Treadmill rollers turn on ball bearings that slip over a fixed 17 mm axle. Something has to keep each bearing from creeping outward off its seat, and that is this part's job. From the bearing's outer face to the next fixed part along the axle there is 10.5 mm. The bearing's inner ring is 24.4 mm across and stands still; the outer ring turns and must not be touched. A wandering belt can push sideways with about 300 N. There are four in each machine, so 200,000 a year, and they are slipped on by hand.

Neither face turns against this part, so it needs no bearing material, only a cheap stiff ring. I mould it in PA6.

At 10 mm long it leaves 0.5 mm of end play, so it never preloads the bearing. The bore starts at 17.2 mm, which slides onto the axle by hand.

The outside tapers for the mould from 24.0 mm to about 23.7. I fit the narrow end against the bearing, so it stays inside the 24.4 mm inner ring even with the bore's slack and can't rub the turning one. The bore opens slightly toward the same end. That face still has about 200 mm², so 300 N presses on it with 1.5 MPa. The wall is a little over 3 mm and even, which moulds without sinks.

The part in FreeCAD (millimetres):

```python
"""Axle spacer."""

from math import radians, tan

import FreeCAD as App
import Part
from FreeCAD import Vector

AXLE_D = 17
RACE_D = 24.4
SPACER_W = 10

outer_r = (RACE_D - 0.4) / 2
bore_r = (AXLE_D + 0.2) / 2

# The outside narrows toward the top by 1 degree, the bore widens by 0.5
profile = Part.makePolygon(
    [
        Vector(bore_r, 0, 0),
        Vector(outer_r, 0, 0),
        Vector(outer_r - SPACER_W * tan(radians(1)), 0, SPACER_W),
        Vector(bore_r + SPACER_W * tan(radians(0.5)), 0, SPACER_W),
        Vector(bore_r, 0, 0),
    ]
)
spacer = Part.Face(profile).revolve(Vector(0, 0, 0), Vector(0, 0, 1), 360)

result = spacer
Part.show(result)
```
